Three identical crankshafts carry a shaker's table round a circle of 1.25 mm radius, at up to 1,200 rpm. Heights are from the top face of the upper main bearing.

- Upper main bearing: bore 10, z −9 to 0, inner ring 16.4 mm across; tight on the shaft.
- Lower main bearing: bore 10, z −31 to −23; must slide. A 1 mm wave washer below it pushes against a 10 mm shaft circlip. The case floor is at z −37.
- A pulley or balance weight, bore 16, slides on from above, rests at z 4 and reaches z 22 at most. Its M4 set screw acts at z 9, on the crank pin's side.
- Table bearing on the pin: bore 10, z 26 to 34, inner ring 15.1 mm across; slides on and is clamped from above by an M4 screw and washer.
- One crank may have to take the table's whole 66 N sideways, with 1 kg of plates at 1,200 rpm.
- The table links all three, so their throws must agree within 0.02 mm.
- 9,000 a year.

Strength is no problem: 66 N acting 30 mm above the 10 mm neck gives 66 × 30 / 98 = 20 MPa. Accuracy is what matters, so the part is turned from C45, the pin is cut off centre and the bearing seats are ground.

The upper seat is 10.00 mm for a tight ring. The lower journal and the pin are 9.99 mm, so their bearings slide. Shoulders of 14.5 mm at the upper bearing and 12.4 mm at the pin touch inner rings only.

The pulley has to pass over the pin. The pin's shoulder reaches 6.2 + 1.25 = 7.45 mm from the main axis, which fits inside the 15.97 mm seat. Below that seat, a 20 mm collar carries the pulley. A flat 7 mm from the axis, on the pin's side, sets the pulley's angle and takes the set screw.

The pin ends 0.3 mm below the bearing's top, so the washer clamps the ring and not the steel. Its M4 hole is 13 mm deep.

The model, in OpenSCAD:

```openscad
// Eccentric. Its pin stands THROW off the axis toward +x; the flat for the set screw lies on the same side.
// z = 0 is the shaft's lower end, 35 mm below the upper main bearing's top face.
// Heights such as SEAT_Z count from 23 mm lower still; z() converts them.

$fn = 96;
eps = 0.01;

FLOOR = 21;
THROW = 1.25;  // ground alike on all three cranks
BEARING_BORE = 10;
BEARING_W = 8;
MAIN_W = 9;
JOURNAL_D = BEARING_BORE - 0.01;
HUB_H = 38;
BEARING_STEP = 6;
WELL_LEAD = 1;
BEARING_TOP = FLOOR + HUB_H - WELL_LEAD;
BEARING_ZS = [FLOOR + BEARING_STEP, BEARING_TOP - MAIN_W];
WAVE_WASHER = [10.2, 14.5, 1];  // as fitted: it loads the two main bearings against each other with 30 N, so that the crank has no end play
SHAFT_GROOVE = [9.6, 1.1];

SHAFT_Z = 23;
COLLAR_Z = 60;
SEAT_Z = 62;
CRANK_Z = 80.5;
PIN_Z = 84;

SHOULDER_D = 14.5;
COLLAR_D = 20;
SEAT_D = 16;
SEAT_PLAY = 0.03;
PIN_SHOULDER = 12.4;
PIN_SHORT = 0.3;
PIN_THREAD = 13;

SET_Z = 5;
SEAT_FLAT = 7;
SEAT_FLAT_L = 7;
PLATE_Z = PIN_Z + BEARING_W;

function z(height) = height - SHAFT_Z;

r = JOURNAL_D / 2;
groove = SHAFT_GROOVE[0] / 2;
seat = (SEAT_D - SEAT_PLAY) / 2;
step = z(BEARING_ZS[0] - WAVE_WASHER[2]);

module shaft() {
    rotate_extrude()
        polygon([
            [0, 0], [r - 0.5, 0], [r, 0.5],
            [r, step - SHAFT_GROOVE[1]], [groove, step - SHAFT_GROOVE[1]], [groove, step], [r, step],
            [r, z(BEARING_ZS[1]) - 1], [BEARING_BORE / 2, z(BEARING_ZS[1])], [BEARING_BORE / 2, z(BEARING_TOP)],
            [SHOULDER_D / 2, z(BEARING_TOP)], [SHOULDER_D / 2, z(COLLAR_Z)],
            [COLLAR_D / 2, z(COLLAR_Z)], [COLLAR_D / 2, z(SEAT_Z)],
            [seat, z(SEAT_Z)], [seat, z(CRANK_Z) - 0.5], [seat - 0.5, z(CRANK_Z)], [0, z(CRANK_Z)]
        ]);
}

module pin() {
    top = z(PLATE_Z - PIN_SHORT);
    rotate_extrude()
        polygon([
            [0, z(CRANK_Z) - eps], [PIN_SHOULDER / 2, z(CRANK_Z) - eps],
            [PIN_SHOULDER / 2, z(PIN_Z)], [r, z(PIN_Z)],
            [r, top - 0.5], [r - 0.5, top], [0, top]
        ]);
}

difference() {
    union() {
        shaft();
        translate([THROW, 0, 0]) pin();
    }

    // thread in the pin
    translate([THROW, 0, z(PLATE_Z - PIN_SHORT) - PIN_THREAD])
        cylinder(d = 4, h = PIN_THREAD + eps);

    // flat for the set screw
    translate([SEAT_FLAT + 1, 0, z(SEAT_Z) + SET_Z])
        cube([2, SEAT_D, SEAT_FLAT_L], center = true);
}
```
